The stiff outer half of a calf cuff passes the knee motor's torque from an exoskeleton's left shank to the wearer.

Datum: the inboard face of the shank tube, on its centreline, at mid-cuff; y up.
- Tube: 40 wide, 20 deep. At y = ±11 and ±33 its near wall has 10 mm holes; the far wall, 18.5 deep, has 4.5 mm holes.
- An M4 button head stands out of the near wall at y = 48.
- Calf: its middle line is 19 ahead of the tube. The padded wrap's outer face lies 11 inboard of the tube, about 42 flat, then curving at 54 radius, with a 3° taper.
- Two straps, 25 x 1.5, circle the limb at y = 25 and -45 and must not slip along it.
- The wrap sticks to a 40 x 20 x 2 fastener patch.
- Load: 482 N forward or back at the calf.
- Ten a year; sweat and dust.

The shell must be stiff, light and shaped to a calf, with straps running through it. A twin wall does all of that: skins of 1.6 on the limb's side and 1 outside, 7 overall, joined by 1.5 mm hoop ribs. Ribs beside each strap leave a channel 25.8 wide, so it can't wander. The channels are open at both ends, which lets loose powder out. Printing in PA12 makes these hollows in one piece.

The shell is 120 tall and wraps 50° round each curve. A saddle as wide as the tube carries it. Four 9.5 mm posts pass through the near wall and end on the far one, where M4 screws from outside enter metal inserts. The screws clamp one wall only, so the tube isn't crushed, and no head faces the calf.

The load acts about 65 from the tube and twists the saddle with 31 N m. Over its 20 mm half width, that is about 390 N for each screw. Recesses clear the neighbouring screw head and sink the patch. Three more, 2.5 deep, lighten the saddle's face on the tube. The shell leans with the calf, so at 3 deep the top one, at y = 17 to 27, would cut the outer skin down to 0.6; 2.5 leaves the full 1.

CAD program (FreeCAD, mm):

```python
"""Shank cuff left. The origin is 19 ahead of the brief's datum and 11 inboard of it; x to the rear, y up, z outboard."""

import math
import FreeCAD as App
import Part
from FreeCAD import Vector

INSERT_LENGTH = {4: 6}
TUBE_DEPTH = 20
TUBE_WALL = 1.5
SHANK_TUBE_W = 40
SHANK_OFFSET = 19
SHANK_HEAD_SCREWS = [94, 151]
STRAP_W = 25
PATCH = (40, 20, 2)
CUFFS = {"shank": dict(height=190, radius=54, run=15, taper=3, veer=115, down=199, gap=11, straps=(25, -45))}
CUFF_MARGIN, CUFF_REACH = 35, 50
CUFF_DEPTH = 7
CUFF_SKINS = (1.6, 1)
CUFF_RIB = 1.5
SHANK_CUFF_SCREWS = [22 * (k - 1.5) for k in range(4)]
CUFF_POST_HOLE = 10
CUFF_POST_H = TUBE_DEPTH - TUBE_WALL

X, Z = Vector(1, 0, 0), Vector(0, 0, 1)


def oblong(x0, x1, y0, y1, z0, z1, radius):
    """A block with rounded upright edges."""
    block = Part.makeBox(x1 - x0, y1 - y0, z1 - z0, Vector(x0, y0, z0))
    return block.makeFillet(radius, [e for e in block.Edges if e.BoundBox.ZLength > (z1 - z0) / 2])


def insert_hole(point, m, face):
    """For a heat-set insert, with room for the screw's tip."""
    depth = INSERT_LENGTH[m] + 2.5
    return Part.makeCylinder((m + 1) / 2, depth, Vector(*point, face - depth))


def stations(path):
    """Where a strip stands before each move and after the last: it runs along y, with its width along x."""
    places = [App.Placement()]
    for kind, amount, *rest in path:
        if kind == "run":
            step = App.Placement(Vector(0, amount, 0), App.Rotation())
        elif kind == "roll":
            step = App.Placement(Vector(), App.Rotation(X, amount), Vector(0, 0, rest[0]))
        else:
            step = App.Placement(Vector(), App.Rotation(Z, amount), Vector(-rest[0], 0, 0))
        places.append(places[-1] * step)
    return places


def strip(path, across, through, start):
    """A strip between two values of x and of z, led along its path."""
    (x0, x1), (z0, z1) = across, through
    section = Part.Face(Part.makePolygon([Vector(x0, 0, z0), Vector(x1, 0, z0), Vector(x1, 0, z1), Vector(x0, 0, z1), Vector(x0, 0, z0)]))
    pieces = []
    for place, (kind, amount, *rest) in zip(stations(path), path):
        if kind == "run":
            piece = section.extrude(Vector(0, amount, 0))
        elif kind == "roll":
            piece = section.revolve(Vector(0, 0, rest[0]), X, amount)
        else:
            piece = section.revolve(Vector(-rest[0], 0, 0), Z, amount)
        pieces.append(piece.transformed((start * place).toMatrix()))
    return pieces[0].multiFuse(pieces[1:]).removeSplitter()


def cuff_side(link):
    """The middle of the cuff's outer side, with x up the link and z toward the limb."""
    return App.Placement(Vector(), App.Rotation(X, CUFFS[link]["taper"]) * App.Rotation(Vector(1, 1, 0), 180))


def cuff_strip(link, reach, across, through):
    """A strip that lies evenly about the outer side; y up the link, z outboard."""
    cuff = CUFFS[link]
    veer = math.degrees(math.atan(math.sin(math.radians(cuff["taper"]))))
    half = [("veer", veer, cuff["veer"]), ("run", cuff["run"]), ("roll", reach, cuff["radius"])]
    return strip(half[::-1] + half, across, through, cuff_side(link) * stations(half[::-1])[-1].inverse())


def cuff_patch(link):
    """Where the hook and loop lies sunk in the shell, between the straps."""
    return cuff_side(link) * App.Placement(Vector(sum(CUFFS[link]["straps"]) / 2 - 6, 0, -PATCH[2]), App.Rotation(Z, 90))


def patch_block(link, grow, floor):
    length, width = PATCH[0] + 2 * grow, PATCH[1] + 2 * grow
    block = Part.makeBox(length, width, PATCH[2] - floor, Vector(-length / 2, -width / 2, floor))
    return block.transformed(cuff_patch(link).toMatrix())


def cuff_shell(link, saddle):
    """The stiff outer side of a cuff: two skins with hoop ribs between them, 24 MPa at peak torque, and a saddle as wide as the tube."""
    cuff, edge = CUFFS[link], CUFFS[link]["height"] / 2 - CUFF_MARGIN
    upper, lower = cuff["straps"]
    room = (STRAP_W + CUFF_RIB) / 2 + 0.4  # a rib guides each edge of a strap
    ribs = [lower - room, lower + room, (upper + lower) / 2, upper - room, upper + room, *[edge - CUFF_RIB / 2] * (upper + room < edge - 5)]

    body = saddle.cut(cuff_strip(link, CUFF_REACH, (-edge, edge), (-1, 12)))
    body = body.fuse(cuff_strip(link, CUFF_REACH, (-edge, edge), (-CUFF_DEPTH, 0))).removeSplitter()
    for low, high in zip(ribs, ribs[1:]):
        body = body.cut(cuff_strip(link, CUFF_REACH + 1, (low + CUFF_RIB / 2, high - CUFF_RIB / 2), (CUFF_SKINS[1] - CUFF_DEPTH, -CUFF_SKINS[0])))
    body = body.fuse(patch_block(link, 1.5, -1.2)).removeSplitter()
    return body.cut(patch_block(link, 0.3, 0)).removeSplitter()


posts, gap = [(SHANK_OFFSET, y) for y in SHANK_CUFF_SCREWS], CUFFS["shank"]["gap"]
top = gap + CUFF_POST_H

shell = cuff_shell("shank", oblong(SHANK_OFFSET - SHANK_TUBE_W / 2, SHANK_OFFSET + SHANK_TUBE_W / 2, -40, 42, -6, gap, 4))
for y in SHANK_CUFF_SCREWS[:-1]:
    shell = shell.cut(oblong(SHANK_OFFSET - 17, SHANK_OFFSET + 17, y + 6, y + 16, gap - 2.5, gap, 2))  # any deeper, the top one cuts the outer skin
head_y = CUFFS["shank"]["down"] - SHANK_HEAD_SCREWS[1]
shell = shell.cut(Part.makeCylinder(9 / 2, 4.2, Vector(SHANK_OFFSET, head_y, gap - 4.2)))  # clears the button head at y = 48
for p in posts:
    post = Part.makeCylinder((CUFF_POST_HOLE - 0.5) / 2, CUFF_POST_H, Vector(*p, gap))  # reach across the tube to its outer wall
    post = post.makeChamfer(0.3, [e for e in post.Edges if e.CenterOfMass.z > top - 0.01])
    shell = shell.fuse(post.cut(insert_hole(p, 4, top)))

result = shell.removeSplitter()
Part.show(result)
```
